Behind a cabinet's lower door stands a radio-frequency generator with a lit display, which the operator should be able to read with the door shut while the rest of the bay stays out of sight. The steel door has an opening 430 mm wide and 80 mm high for this, and a pane is to cover it from inside. About the opening's centre the door carries four M5 studs, 450 mm apart across and 100 mm apart in height; each is 12 mm long, and its foot is 6.5 mm across and 1 mm high. The pane has 500 by 140 mm to lie in, and the generator's knob begins 32 mm behind the door's inner face. It sees indoor air and no load but a hand's touch. Quantity: 60 a year.

A lit display shows through a dark tint, while unlit things behind it do not. Smoked acrylic gives that effect in the material itself, with no film to peel, and does not shatter like glass when the door is slammed.

The pane is 470 x 120 x 3 mm, so it laps the opening by 20 mm on every side. That lap hides its edges from outside and gives the studs a place to hold it.

The four holes are 7 mm, not the usual clearance for M5, because the studs' feet are 6.5 mm across: with smaller holes the pane would stand 1 mm off the door. At 3 mm thick it rises 2 mm above those feet, so the washers press on acrylic and not on steel. The hole centres are 10 mm in from the edges, which leaves 6.5 mm of material.

It is laser-cut from sheet, outline and holes together. The corners have a 4 mm radius.

The model, in CadQuery:

```python
"""Dark window."""

import cadquery as cq

STRIP_W, STRIP_H = 430, 80  # the door's opening, which the pane covers
STRIP_LAP, STRIP_T, STRIP_HOLE = 20, 3, 7

pane = (
    cq.Workplane("XY")
    .rect(STRIP_W + 2 * STRIP_LAP, STRIP_H + 2 * STRIP_LAP)
    .extrude(STRIP_T)
    .edges("|Z")
    .fillet(4)
)
pane = pane.cut(
    cq.Workplane("XY")
    .rarray(STRIP_W + STRIP_LAP, STRIP_H + STRIP_LAP, 2, 2)
    .circle(STRIP_HOLE / 2)
    .extrude(STRIP_T)
)

result = pane
```
